- Thirty a year.
- Leads used oil, diamond paste and pH 10 polishing slurry out of a drip tray into a waste hose.
- The tray is 2 mm aluminium with a 13 mm hole near its low end, and falls 1.5° toward it. The joint must be tight, and nothing may stand above the tray's floor, or liquid stays behind.
- The hose hangs straight down from the tray: nitrile, 13 mm bore, 17 mm outside. It is pushed on by 18 mm and held by a worm clip 9 mm wide.
- Only gravity drives the flow: the way out lies about 0.26 m lower, so the pressure stays under 0.03 bar.
- Guides and electrics lie below, so the hose must not slip off.

This is a hose nipple that has to become one piece with an aluminium tray, so I turn it from 6061 bar and weld it in. It is hard anodised together with the tray. That alone is not enough: the film lasts only from about pH 4 to 8.5, and the slurry at pH 10 slowly eats through it into the aluminium, above the electrics. So after anodising, the nipple's bore and tip and the joint also get a coat of two-part epoxy, about 0.05 mm thick, which narrows the bore to 10.4 mm. I ask the tray's designer to carry the same coat over the tray's floor, so that it crosses the joint without an edge.

The outside is 13 mm, which fits both the tray's hole and the hose's bore. The upper end sits flush with the tray's floor and leaves no lip to hold liquid back.

The nipple is 30 mm long, so 28 mm hang below the tray. The hose covers the last 18 mm and leaves 10 mm free under the tray for the weld. The end tapers to 12 mm, so the hose starts easily, then swells to a 14 mm barb. Of the covered length 13 mm lie behind the barb, enough for the 9 mm clip, which then cannot slide off over it.

A straight 10.5 mm bore leaves a wall of 1.25 mm on the barrel and 0.75 mm at the tip, ample for 0.03 bar.

The model, in FreeCAD:

```python
"""Tray outlet."""

import FreeCAD as App
import Part
from FreeCAD import Vector

OUTLET_D = 13
OUTLET_BORE = 10.5  # in the metal; the epoxy coat takes 0.1 off it
OUTLET_L = 30
BARB_D = 14
BARB_L = 5


def turned(profile):
    """Revolves a profile of (diameter, z) about z."""
    points = [Vector(d / 2, 0, z) for d, z in profile]
    face = Part.Face(Part.makePolygon(points + points[:1]))
    return face.revolve(Vector(0, 0, 0), Vector(0, 0, 1), 360)


BARB = [(OUTLET_D - 1, OUTLET_L), (BARB_D, OUTLET_L - BARB_L + 2), (OUTLET_D, OUTLET_L - BARB_L), (OUTLET_D, 0)]  # a hose nipple: diameter, and length from its root
profile = [(OUTLET_BORE, 0), (OUTLET_BORE, -OUTLET_L), *[(d, -z) for d, z in BARB]]

result = turned(profile)
Part.show(result)
```
